This shaft carries the drive for a robot's wrist bend from a belt pulley, through the fork's prong, into a strain wave reducer. It turns at up to 6,250 rpm with 0.75 N m.

Zero is the prong's outer face, outward plus. Two ball bearings, 8 × 19 × 6 mm, lie at −11 to −5 and at 2.5 to 8.5 mm. The seats for their outer rings lie back to back, with floors 7.45 mm apart. Tight end screws must load no ball: leave 0.05 mm of end play. Between the bearings a lip seal for a 10 mm shaft, from −4.5 to −0.5 mm, holds back the reducer's grease.

The reducer's hub, bore 8 mm, sits from −21.5 to −11 mm and the pulley, bore 8 mm, from 8.5 to 18 mm. Both take 2 × 2 × 8 mm keys, and a washer with an M3 screw clamps each from its end. 800 a year.

The seal decides the material. Its lip rubs at π × 10 mm × 6,250 / min = 3.3 m/s, so the shaft needs a hard, ground track. C45 can be induction hardened just there, while the threaded ends stay soft.

The track is a 10 mm collar between the bearings. It is 7.5 mm long, against 7.45 mm between the seats' floors, which gives the 0.05 mm of play. The end screws then clamp hub, inner rings, collar and pulley into one stack, and no force passes through the balls. The collar's end faces are held to ±0.02 mm for this.

The rest is 8 mm, ground for the bearings. A run-out 1.2 mm wide and 0.2 mm deep at each shoulder frees the grinding wheel. The shaft is 39.1 mm long and stops 0.2 mm short of hub and pulley at its two ends, so the washers bear on them.

Both keyways lie in line, 1 mm from the ends. They leave 1.3 mm of steel over the M3 threads.

CAD program (CadQuery, mm):

```python
"""J5 input shaft."""

import cadquery as cq

LEAD = 0.5
TIGHT = 0.02
SNUG = 0.01
PITCH = {3: 0.5, 4: 0.7, 5: 0.8, 6: 1, 8: 1.25, 10: 1.5}
KEY = {8: (2, 0.8), 14: (5, 2), 19: (6, 2.5)}  # DIN 6885 by shaft: width, and how far the key stands proud
J5_GEAR_HIGH = 22.7
J5_CAM = (8.2, 16.2, 18.7)
BEARING_BORE, BEARING_WIDE = 8, 6
SEAL_BORE = 10
RELIEF = (1.2, 0.2)  # width and depth of the run-out at a ground shoulder
KEY_LONG = 8
PRONG_IN = 41
PRONG_OUT = 48
CAP_BOSS = (26, 8.5)
PULLEY_FLOOR = 18
J5_SEAT_Y = -PRONG_IN + J5_GEAR_HIGH


def tapped(z, way, d, depth):
    """A tapped hole that runs from height z, up (way 1) or down (way -1)."""
    face = cq.Workplane("XY", origin=(0, 0, z))
    thread = face.circle(d / 2).extrude(way * depth)
    # the drill goes on beyond the thread
    drill = face.circle((d - PITCH[d]) / 2).extrude(way * (depth + 2 * PITCH[d]))
    return thread.union(drill)


def shaft(low, high, bearings):
    """A shaft of 8 k5 with a collar between its bearings. Under a seal the collar is hardened, and is plunge-ground with the journals."""
    r, collar, (wide, deep) = (BEARING_BORE + SNUG / 2) / 2, SEAL_BORE / 2, RELIEF
    a, b = bearings[0] + BEARING_WIDE, bearings[1] - BEARING_WIDE
    return (
        cq.Workplane("XZ")
        .polyline([
            (0, low),
            (r - LEAD, low),
            (r, low + LEAD),
            (r, a - wide),
            (r - deep, a - wide),
            (r - deep, a),
            (collar - 0.3, a),
            (collar, a + 0.3),
            (collar, b),
            (r - deep, b),
            (r - deep, b + wide),
            (r, b + wide),
            (r, high - LEAD),
            (r - LEAD, high),
            (0, high),
        ])
        .close()
        .revolve(360, (0, 0, 0), (0, 1, 0))
    )


J5_SPAN = (-J5_SEAT_Y - PRONG_OUT + J5_CAM[2], CAP_BOSS[1])  # the far faces of this shaft's two bearings
J5_END = -J5_SEAT_Y - PRONG_OUT + J5_CAM[0]
INNER_END = J5_END + 0.2
OUTER_END = PULLEY_FLOOR - 0.2

# The two keyways, each 1 mm from its end of the shaft
key_wide, key_proud = KEY[BEARING_BORE]
keyways = (
    cq.Workplane("YZ", origin=(BEARING_BORE / 2 + key_proud - key_wide, 0, 0))
    .pushPoints([(0, INNER_END + 1 + KEY_LONG / 2), (0, OUTER_END - 1 - KEY_LONG / 2)])
    .slot2D(KEY_LONG, key_wide - TIGHT, 90)
    .extrude(2)
)

result = (
    shaft(INNER_END, OUTER_END, J5_SPAN)
    .cut(tapped(INNER_END, 1, 3, 8))
    .cut(tapped(OUTER_END, -1, 3, 8))
    .cut(keyways)
)
```
